A light arm swings about an upright axis between two lugs of a moulded bracket. I need the pin. It turns with the arm, and is fitted from below as the last part of the stack.

Heights from the underside of the arm's hub:

- lower bearing: 7.2 mm bore, from −6 to 0
- arm: 5.95 mm bore, from 0 to 25.8, in glass-filled nylon; the pin must stay fixed in it
- a spring arbor with a 6 mm hole, at 61.7 to 63.2
- upper bearing: 6 mm bore, from 65.8 to 75

A compression spring, 8.8 mm outside, sits round the pin under the lower bearing. It needs 7 mm of height and pulls the pin and arm down with 4.5 N. Nothing may hang below −14.7.

The arm weighs 80 g, centred about 85 mm out, and can lift by up to 2.5 mm on its way to its parking place. Splashes of buffer; greased once. 3,000 a year.

Everything is threaded on from one end, so the diameters fall from the bottom up: head 10, lower journal 7, seat 6, upper journal 5.8 mm. The upper journal then passes the arm's bore and the arbor freely, and both journals run with 0.2 mm of play.

The step from 7 to 6 mm is the stop for the press: it meets the hub's underside and sets the height of the head. The seat is 0.05 mm over the arm's bore and is knurled, so it can't turn in the nylon.

The head is 1.2 mm thick, with its top at −13, which leaves the spring its 7 mm. Its foot is at −14.2, inside the limit. From there the pin is 88.5 mm long, and the last 2 mm taper to find the upper holes.

The arm's weight, 67 N mm over a span of 73 mm, loads each bearing with 0.9 N. Stainless 303 is chosen for buffer and for turning; a centre hole in the tip supports the slender bar. In a plain 90° cone the lathe's 60° centre would bear only with its point. So the hole is a 60° one, 2 mm across, and its 1 mm pilot, 2.2 mm deep in all, keeps that point clear.

CAD program (build123d, mm):

```python
"""Pivot pin, upright, its foot at z = 0, which is 14.2 below the underside of the arm's hub. The seat's knurl, from z = 18 to 26, isn't drawn."""

from build123d import *

BRACKET_Z = 239
LOW_LUG_H = 11.5
PIN_D = 6
PIN_JOURNALS = (7, 5.8)
PIN_L = 88.5
PIN_FOOT_Z = 0.5
PIN_HEAD = (10, 1.2)
PIN_CENTRE = (2, 1, 1.9)  # centre hole for the lathe: width, pilot, and depth to the pilot's drill point
ARM_Z = 251
ROOT_H = 27
RING_T = 3.2
HUB_Z = BRACKET_Z + LOW_LUG_H + RING_T - ARM_Z


def turned(points, mode=Mode.ADD):
    """A profile of (radius, z) or (radius, z, corner radius), revolved about Z."""
    with BuildSketch(Plane.XZ) as profile:
        Polygon(*[p[:2] for p in points], align=None)
        for r, z, blend in (p for p in points if len(p) == 3):
            fillet(profile.vertices().sort_by_distance((r, z, 0))[0], blend)
    revolve(profile.sketch, Axis.Z, mode=mode)


def pin_profile():
    """From the tapered tip down: upper journal, seat, the shoulder that the press stops on, lower journal, head."""
    (low, high), (head, head_h) = PIN_JOURNALS, PIN_HEAD
    shoulder, seat = [ARM_Z + z - BRACKET_Z - PIN_FOOT_Z for z in (HUB_Z, ROOT_H)]
    return [(high - 1.6, PIN_L), (high, PIN_L - 2), (high, seat + 1), (PIN_D, seat), (PIN_D, shoulder), (low - 0.3, shoulder), (low, shoulder - 0.3), (low, head_h), (head, head_h), (head, 0)]


across, pilot, deep = PIN_CENTRE
cone = (across - pilot) / 2 * 3 ** 0.5  # depth of the 60 degree cone

with BuildPart() as part:
    turned([(0, PIN_L - deep - 0.3 * pilot), (pilot / 2, PIN_L - deep), (pilot / 2, PIN_L - cone), (across / 2, PIN_L), *[(d / 2, z) for d, z in pin_profile()], (0, 0)])

result = part.part
```
